Each solar wing of our CubeSat is a glass-epoxy board, 1.6 mm thick, with a round-ended opening of 16 x 30 mm. On one side a service plug and a protective cover go in and out through it many times before launch. The cover leaves only 0.8 mm all round. We want the board's outer edge at the opening guarded against chipping.

Across the opening's narrow side, the nearest solar cell begins 4 mm from the edge. The guard may stand up to 4.6 mm above the board's outer face before it breaks the launch envelope. It bears only knocks by hand. Both wings get one, so six a year are needed.

The guard must not narrow the opening, because the cover has only 0.8 mm to spare. It therefore lies flat on the board's outer face as a ring, with its inside flush with the opening: 16 x 30 mm with round ends.

The ring is 1.2 mm wide, 18.4 x 32.4 mm outside. That leaves 2.8 mm to the solar cell, enough to bond it without adhesive reaching the glass. A sleeve through the opening would protect the whole edge, but it would take up the cover's play.

A flat ring like this is laser cut in one pass from 0.5 mm sheet of 5052 aluminium. At 0.5 mm it uses little of the height allowed and adds almost no mass. Tumbling takes off the burr, so that the ring itself does not scratch the plug.

CAD program (build123d, mm):

```python
"""Port rim."""

import math
from functools import cache
from build123d import *

def about(size, middle=0):
    return middle - size / 2, middle + size / 2


PORT = (16, 30)
RIM_T = 0.5
WAY = {"+X": (1, 0, 0), "-X": (-1, 0, 0), "+Y": (0, 1, 0), "-Y": (0, -1, 0), "+Z": (0, 0, 1), "-Z": (0, 0, -1)}
CUT = Mode.SUBTRACT


def across(axis, at):
    return {"X": Plane.YZ.offset(at), "Y": Plane.XZ.offset(-at), "Z": Plane.XY.offset(at)}[axis]


def raise_from(sketch, axis, a, b, mode):
    extrude(sketch, amount=abs(b - a), dir=Vector(WAY["+" + axis]) * math.copysign(1, b - a), mode=mode)


def slab(axis, a, b, u, v, r=0, mode=Mode.ADD, spots=((0, 0),)):
    """A rectangle over the ranges u and v, with corners of radius r, at each spot, extruded from a to b."""
    size = abs(u[1] - u[0]), abs(v[1] - v[0])
    with BuildSketch(across(axis, a)) as sketch:
        with Locations(*[(p + sum(u) / 2, q + sum(v) / 2) for p, q in spots]):
            if 2 * r >= min(size):
                SlotOverall(max(size), min(size), rotation=90 * (size[1] > size[0]))
            elif r:
                RectangleRounded(*size, r)
            else:
                Rectangle(*size)
    raise_from(sketch.sketch, axis, a, b, mode)


def pocket(axis, a, b, u, v, r=0, spots=((0, 0),)):
    slab(axis, a, b, u, v, r, CUT, spots)


@cache
def make_port_rim():
    with BuildPart() as rim:
        slab("Z", 0, RIM_T, about(PORT[0] + 2.4), about(PORT[1] + 2.4), PORT[0])
        pocket("Z", 0, RIM_T, about(PORT[0]), about(PORT[1]), PORT[0])
    return rim.part


result = make_port_rim()
```
